One drive battery of a rescue rover rides outside its right wall, above the belt. Design its case, less the lid; it opens outward and must reach IP65 once closed. Datum: the case's centre on the wall, x forward, y up.
- Wall: 1.5 mm sheet with 5.5 mm holes at x ±112, y ±100.
- Pack: 200 × 150 × 42 mm, 1.6 kg, centred at y -15, 248 mm over its ears, with M5 holes at x ±114.
- Fuse holder: 56 × 26 × 28 mm at x 62, y 88, with M5 holes 36 mm either side.
- An 8 mm lead leaves toward the rear.

The belt runs 150 mm below the datum, and the deck's edge is 160 mm above it. Jolts reach 5 g, temperatures run from -10 to 40 °C. 12 a year.

At 12 a year this is folded sheet: 1.21 mm 5052, laser-cut, walls folded up, a 16 mm rim folded out, corners welded and the whole powder coated. Body size is 273 × 233 × 50 mm, which leaves the pack's ears about 11 mm at each end. Over the rim it is 265 mm high, so it clears belt and deck.

Screw holes through the floor would leak. All eight fixings are therefore M5 studs pressed in flush: four outward to the wall, two for the pack, two for the fuse. A 5 g jolt on the pack is only 80 N.

The rim has twelve holes for M4 clinch nuts, at most 105 mm apart, so that a thin lid presses evenly on a foam gasket. The rear wall has a 16.3 mm hole for the lead's gland. The front wall has a 12.3 mm hole for a membrane vent, because a cooling case would otherwise draw water past its seals.

The model, in CadQuery:

```python
"""Right battery case. x forward, y up, open toward +z."""

import cadquery as cq

case_t = 1.21
clinch_hole, stud_hole = {4: 5.4, 6: 8.7}, 5
case_z = 370.5
case_len, case_high, case_depth, case_flange = 273, 233, 50, 16
case_mounts = [(a, b) for a in (-112, 112) for b in (-100, 100)]
case_gland_z, case_vent_z, case_gland_depth = 450, 310, 23
main_fuse_at = (62, 88)
main_fuse_ear = 36
pack_ear = 114
pack_drop = 15


def folded(size, height, flange, t, plane, run):
    """A folded sheet t thick, with floor, two walls and two flanges, bent at an inside radius of t."""
    wall = size / 2
    return (
        cq.Workplane(plane)
        .moveTo(0, 0)
        .lineTo(wall - 2 * t, 0)
        .tangentArcPoint((2 * t, 2 * t))
        .lineTo(wall, height - 2 * t)
        .tangentArcPoint((t, t))
        .lineTo(wall + flange, height - t)
        .lineTo(wall + flange, height)
        .lineTo(wall + t, height)
        .tangentArcPoint((-2 * t, -2 * t))
        .lineTo(wall - t, 2 * t)
        .tangentArcPoint((-t, -t))
        .lineTo(0, t)
        .mirrorY()
        .extrude(run / 2, both=True)
    )


def shifted(points, by):
    return [(x + by[0], y + by[1]) for x, y in points]


pack_studs = [(-pack_ear, -pack_drop), (pack_ear, -pack_drop)]
fuse_studs = shifted([(-main_fuse_ear, 0), (main_fuse_ear, 0)], main_fuse_at)


def flanged_tray(width, length, height, flange, t):
    """A tray of thin sheet, open toward +z, with a flange turned out all round."""
    # Its corners are welded shut and dressed before coating; they are drawn as folded, without the beads
    seam = 0.3
    tray = folded(width, height, flange, t, "XZ", length - 4 * t).union(
        folded(length, height, flange, t, "YZ", width - 4 * t)
    )
    walls = cq.Workplane("XY", origin=(0, 0, 2.5 * t))
    rims = cq.Workplane("XY", origin=(0, 0, height - t))
    rim = flange - 1.5 * t
    return (
        tray
        .union(walls.rarray(width - t, 1, 2, 1).rect(t, length - 2 * (t + seam)).extrude(height - 5 * t))
        .union(walls.rarray(1, length - t, 1, 2).rect(width - 2 * (t + seam), t).extrude(height - 5 * t))
        .union(rims.rarray(1, length + flange + 1.5 * t, 1, 2).rect(width + 2 * flange, rim).extrude(t))
        .union(rims.rarray(width + flange + 1.5 * t, 1, 2, 1).rect(rim, length + 2 * t).extrude(t))
    )


def holes(plane, offset, points, d):
    """Cutters through one sheet, starting at offset along the normal of the plane."""
    return cq.Workplane(plane).workplane(offset=offset).pushPoints(points).circle(d / 2).extrude(case_t)


case_lid_screws = ([(a * (case_len / 2 + 9), b * 85) for a in (-1, 1) for b in (-1, 0, 1)]
                   + [(a * 105, b * (case_high / 2 + 9)) for a in (-1, 0, 1) for b in (-1, 1)])

case = (
    flanged_tray(case_len, case_high, case_depth, case_flange, case_t)
    .cut(holes("XY", 0, case_mounts + pack_studs + fuse_studs, stud_hole))  # flush studs keep the floor tight
    .cut(holes("XY", case_depth - case_t, case_lid_screws, clinch_hole[4]))
    .cut(holes("YZ", -case_len / 2, [(case_gland_z - case_z, case_gland_depth)], 16.3))
    .cut(holes("YZ", case_len / 2 - case_t, [(case_vent_z - case_z, case_gland_depth)], 12.3))  # pressure vent
)

result = case
```
